- The link between a robot arm's last rotating horn and the flat palm plate of its gripper.
- Measure from the horn's face on the roll axis: z forward, y up, x across.
- Horn: 21 across, four M2 threads on a 14 circle at 45° to x. A pilot ring, 7.96 across, stands 1.2 high round a screw head 5.6 across.
- Palm: 2 mm sheet parallel to the axis, upper face at y -2.5, rear edge at z 4.5. It is fixed from below with M3 screws.
- Gears turn above the palm from z 10.7 forward, with their underside at y 2.5.
- Load: a 130 g gripper and 100 g in its fingers, 107 ahead of the horn, in any roll position. That is about 0.16 N m.
- 2,000 a year, for indoor use.

Everything happens within 13 mm of the horn, with a joint that turns from a round face to a flat plate and needs threads. Folded 2 mm sheet would give an M3 screw only four turns of thread. Milled from 6061-T6, disc and lugs are one piece, and the lugs give 4 mm of thread.

The disc is 21 mm across like the horn and 2.5 mm thick. An 8.2 mm recess, 1.4 mm deep, takes the pilot and centres the gripper; a 6.5 mm eye clears the screw head.

Two lugs, 6.2 mm wide, lie on the palm's upper face. Their top is at y 1.5, 1 mm under the gears. The M3 threads are at x ±6.6, z 9. When the gripper's weight levers the palm about its rear edge, 4.5 mm behind the screws, the pair takes about 32 N.

The form needs two set-ups; the lugs are then tapped in a jig and the piece is anodised.

The part in build123d (millimetres):

```python
"""Gripper flange."""

import math
from build123d import *

THICK = 2  # the palm's sheet
CLEAR_M2 = 2.2
HORN_PCD, HORN_RISE = 14, 7  # circle of the horn's threads; height from the palm's underside to the gears' underside
PILOT_H = 1.2
HORN_EYE = 8.2
CRANK_Y = 2.5  # underside of the gears
PALM_Y = CRANK_Y - HORN_RISE
FLANGE_D, FLANGE_T, FLANGE_EYE, FLANGE_RECESS = 21, 2.5, 6.5, PILOT_H + 0.2
LUG_X, LUG_W, LUG_T, LUG_END, LUG_SCREW = 6.6, 6.2, 4, 13, 9  # the palm's seat
UP = (Align.CENTER, Align.CENTER, Align.MIN)


def polar(r, degrees):
    return r * math.cos(math.radians(degrees)), r * math.sin(math.radians(degrees))


def both_sides(points):
    return [(side * x, y) for x, y in points for side in (1, -1)]


SPACER_SCREWS = [polar(HORN_PCD / 2, 45 + 90 * k) for k in range(4)]

with BuildPart() as flange:
    Cylinder(FLANGE_D / 2, FLANGE_T, align=UP)
    with BuildSketch():  # two lugs lie on the palm
        with Locations(*both_sides([(LUG_X, PALM_Y + THICK + LUG_T / 2)])):
            Rectangle(LUG_W, LUG_T)
    extrude(amount=LUG_END)
    Hole(FLANGE_EYE / 2)
    Cylinder(HORN_EYE / 2, FLANGE_RECESS, align=UP, mode=Mode.SUBTRACT)  # for the horn's pilot
    with Locations(*SPACER_SCREWS):
        Hole(CLEAR_M2 / 2)
    with BuildSketch(Plane.XZ):
        with Locations(*both_sides([(LUG_X, LUG_SCREW)])):
            Circle(3 / 2)  # M3
    extrude(amount=FLANGE_D, both=True, mode=Mode.SUBTRACT)

result = flange.part
```
